Design the left ear of a toy kitten. It has to look soft and rounded, with a hollow front, and stay on when a child pulls it.

The head is two shells, 1.4 mm thick, that meet on an upright plane across the ears. Measured in that plane from the head's centre, the outline is a slightly full oval (exponent 2.17), 17.2 mm to the side and 19.2 mm up. The ear sits on it 11.9 mm out and 14.6 mm up, leaning out 43°. There the shells share a slot through the wall, 4.1 mm along the outline and 1.7 mm front to back, open to the inside. The ear is laid in before the shells close.

The ear may rise to 23 mm above the head's centre. The worst pull is 10 N backwards, about 9 mm out from the head. 200,000 a year.

Since the shells close round the ear, it needs no screw or glue. A T-shaped tab does the holding: a stem 4 mm wide and 1.6 mm thick passes through the slot, and a 7 mm bar behind the wall stops it pulling out.

The stem can't take the backward pull alone. Ten newtons at 9.3 mm is 93 N mm, which gives 54 MPa in that section, too much for ABS. I therefore cut the ear's foot to the head's outline, with 0.04 mm of gap near the joint, so that it heels against the shell once the slot's play is taken up. This needs a pull test.

The body is about 6 mm deep and 14 mm wide, with the hollow sunk into its front. It is injection moulded in ABS and widest on the head's joint plane, so the tool parts there and both faces draw freely.

CAD program (CadQuery, mm):

```python
"""Ear left, where it sits on the kitten: z = 0 is the floor, the kitten looks toward -y and its left is +x. The head's centre is at (0, HEAD_Y, HEAD_Z)."""

import math
import cadquery as cq

HEAD_Y, HEAD_Z = 5.6, 47  # the shells part at HEAD_Y
HEAD_HALF, HEAD_UP, HEAD_DOWN = 17.2, 19.2, 13.6
HEAD_FULL = 2.17
EAR_CENTRE, EAR_LEAN = (12.5, 62), 43
EAR_OUTLINE = [(8, 57), (4.8, 62), (7.4, 65.5), (11.5, 68.3), (15.5, 69.9), (18, 68.6), (18.6, 64.5), (18.1, 59.5), (16, 54.8), (12, 54)]
EAR_ROWS = [(-3.3, 0.72), (-2.9, 0.82), (-2.1, 0.92), (-1.1, 0.98), (0, 1), (1, 0.96), (1.9, 0.85), (2.5, 0.68), (2.8, 0.45)]  # y from the seam, scale
HOLLOW_CENTRE = (13, 62.5)
HOLLOW_OUTLINE = [(11, 59), (8, 62.6), (10.6, 65.4), (13.4, 67), (15.5, 67.5), (16.6, 66), (16.5, 62.5), (15.6, 58.4), (13.6, 57)]
HOLLOW_ROWS = [(-3.8, 1.12), (-3, 1), (-2.3, 0.84), (-1.8, 0.62), (-1.6, 0.36)]
EAR_ROOT, EAR_STEM, EAR_BAR, EAR_TAB, EAR_TAB_DEPTH = (11.9, 61.6), 4, 7, 1.6, 3.2  # T-shaped tab between the head shells


def closed_spline(points):
    edge = cq.Edge.makeSpline(points, periodic=True, parameters=list(range(len(points) + 1)))
    return cq.Wire.assembleEdges([edge])


def oval(y, half, low, high, mid, n):
    """A full oval across y, widest at mid."""
    points = []
    for k in range(1, 33):
        c, s = math.sin(k * math.pi / 16), -math.cos(k * math.pi / 16)
        reach = high - mid if s > 0 else mid - low
        r = (abs(c) ** n + abs(s) ** n) ** (-1 / n)
        points.append(cq.Vector(half * r * c, y, mid + reach * r * s))
    return closed_spline(points)


def pillow(outline, centre, rows):
    """A rounded body along y: one outline, scaled about its centre from row to row."""
    wires = []
    for y, scale in rows:
        points = [
            cq.Vector(centre[0] + (x - centre[0]) * scale, HEAD_Y + y, centre[1] + (z - centre[1]) * scale)
            for x, z in outline
        ]
        wires.append(closed_spline(points))
    return cq.Workplane(obj=cq.Solid.makeLoft(wires))


def head_rim(y, inset):
    return oval(HEAD_Y + y, HEAD_HALF - inset, HEAD_Z - HEAD_DOWN + inset, HEAD_Z + HEAD_UP - inset, HEAD_Z, HEAD_FULL)


def make_ear_left():
    head = cq.Solid.makeLoft([head_rim(y, -gap) for y, gap in [(-4.5, 0.1), (0.2, 0.04), (4.5, 0.1)]], True)
    ear = (
        pillow(EAR_OUTLINE, EAR_CENTRE, EAR_ROWS)
        .cut(pillow(HOLLOW_OUTLINE, HOLLOW_CENTRE, HOLLOW_ROWS))
        .cut(cq.Workplane(obj=head))
    )

    lean = math.radians(EAR_LEAN)
    place = cq.Plane(
        origin=(EAR_ROOT[0], HEAD_Y, EAR_ROOT[1]),
        xDir=(math.cos(lean), 0, -math.sin(lean)),
        normal=(0, -1, 0),
    )
    stem = cq.Workplane(place).center(0, -0.9).rect(EAR_STEM, 3.6).extrude(EAR_TAB / 2, both=True)
    bar = (
        cq.Workplane(place)
        .center(0, -EAR_TAB_DEPTH + 1.3 / 2)
        .rect(EAR_BAR, 1.3)
        .extrude(EAR_TAB / 2, both=True)
        .edges("|Y")
        .fillet(0.5)
    )
    return ear.union(stem.union(bar))


result = make_ear_left()
```
